- Eight small pump cylinders hang by their heads in a frame. This part lies under the heads and presses every one up against a flat steel plate, so that none moves when its piston reverses.
- Gap between the frame's floor and the heads: 0.85 mm. It varies a little from cylinder to cylinder.
- Cylinders: 5.8 mm bodies, 6.8 mm heads, evenly spaced on a 9 mm radius round the pump's axis.
- A 5 mm rod slides along that axis and must not be touched.
- Two screw posts stand on opposite sides, 24.47 mm apart between their faces.
- Each piston's seal drags its cylinder down with about 1 N, an estimate still to be tested.
- The load is constant for years, at room temperature, without liquid.
- One per pipette, 4,000 a year.

A spring is needed under each head, but only a ring 0.5 mm wide is available there. Soft sheet does this for all eight at once, and evens out small differences in head height.

Sheet 1 mm thick is squeezed to 0.85 mm, or 15%. With about 9 mm² under a head and silicone of about 2.5 MPa, the push is 9 × 2.5 × 0.15 = 3.4 N, against 1 N of drag. Silicone is chosen because it keeps its spring under a lasting squeeze.

One disc replaces eight loose rings, which would be slow to place by hand. Its 5.8 mm holes fit the cylinder bodies, and the 6 mm hole in the middle clears the rod by 0.5 mm all round. The outside is 24.4 mm, so that it drops between the screw posts.

That leaves only 0.3 mm of rubber outside each hole and 1.1 mm between holes. A steel-rule die cannot cut such narrow webs, so the disc is laser-cut.

The model, in CadQuery:

```python
"""Cylinder gasket. Lies under the cylinders' heads, and presses each of them up against the seal plate."""

import cadquery as cq

CHANNELS = 8
RING_R = 9
GASKET_T = 1
CYLINDER_D = 5.8
PISTON_BAR_D = 24.4
ROD_D = 5

result = (
    cq.Workplane("XY")
    .circle(PISTON_BAR_D / 2)
    .circle(ROD_D / 2 + 0.5)
    .extrude(GASKET_T)
    .polarArray(RING_R, 180 / CHANNELS, 360, CHANNELS)
    .circle(CYLINDER_D / 2)
    .cutThruAll()
)
```
